Insulation is needed between the copper and the steel in a servo motor's stator slots. There are 18 slots a motor, so 54,000 pieces a year.

All radii are from the shaft axis. The stack is 70 mm long. A slot is 5.2 mm wide at radius 26.8, where its shoulders are, and widens outward between teeth with parallel flanks. It ends in a round bottom of 3.39 mm radius at radius 35. Inward of the shoulders is a 2.2 mm mouth, which a separate wedge closes; the wedge's legs reach to radius 29.8 and must overlap this piece by at least 2 mm. The end turns begin 4.5 mm beyond the stack.

The winding sees a 320 V DC bus and may reach 155 °C. It is varnished afterwards. Every bit of thickness takes room from copper.

Film is the thinnest way to cover a slot, so the liner is one strip of polyester, 0.25 mm thick, faced with aramid paper for 155 °C. A steel-rule die cuts it, and it is folded hot over a form of the slot's bottom. The tool is cheap, and one liner fits all 18 slots.

The strip lies against both flanks and round the bottom. It is 75 mm long and so stands 2.5 mm out of the stack at each end. There the wires bend away over film, not over the sharp edge of the last lamination, and the liner still stops 2 mm short of the end turns.

Its legs end at radius 27.3, half a millimetre short of the shoulders, so they cannot buckle against them when the wires are pressed in. From there to 29.8 they overlap the wedge's legs by 2.5 mm, which closes the path from copper to tooth.

The part in build123d (millimetres):

```python
"""Slot liner. It is drawn about the middle of the stack, with the shaft axis along z."""

from math import cos, radians, sin, tan
from build123d import *

BORE = 80
SHEETS = 140
SHEET_T = 0.5
STACK_L = SHEETS * SHEET_T
SLOTS = 18
TOOTH_W = 4.2
YOKE = 5
SLOT_TOP = 26.8
SLOT_PITCH = 360 / SLOTS
SLOT_CENTRE = (BORE / 2 - YOKE + TOOTH_W / 2) / (1 + sin(radians(SLOT_PITCH / 2)))
SLOT_R = BORE / 2 - YOKE - SLOT_CENTRE
FILM_T = 0.25
CUFF = 2.5
LINER_TOP = 27.3


def polar(r, angle):
    return r * cos(radians(angle)), r * sin(radians(angle))


def slot_half_width(x, inset=0):
    """Of a slot that lies along +x, between teeth with parallel flanks."""
    a = radians(SLOT_PITCH / 2)
    return x * tan(a) - (TOOTH_W / 2 + inset) / cos(a)


def slot(top, inset=0):
    dx, dy = polar(SLOT_R - inset, 90 + SLOT_PITCH / 2)
    w = slot_half_width(top, inset)
    with BuildSketch() as sketch:
        with BuildLine():
            Polyline((SLOT_CENTRE + dx, dy), (top, w), (top, -w), (SLOT_CENTRE + dx, -dy))
            ThreePointArc((SLOT_CENTRE + dx, -dy), (SLOT_CENTRE + SLOT_R - inset, 0), (SLOT_CENTRE + dx, dy))
        make_face()
    return sketch.sketch


with BuildPart() as part:
    extrude(slot(LINER_TOP) - slot(SLOT_TOP, FILM_T), amount=STACK_L / 2 + CUFF, both=True)

result = part.part
```
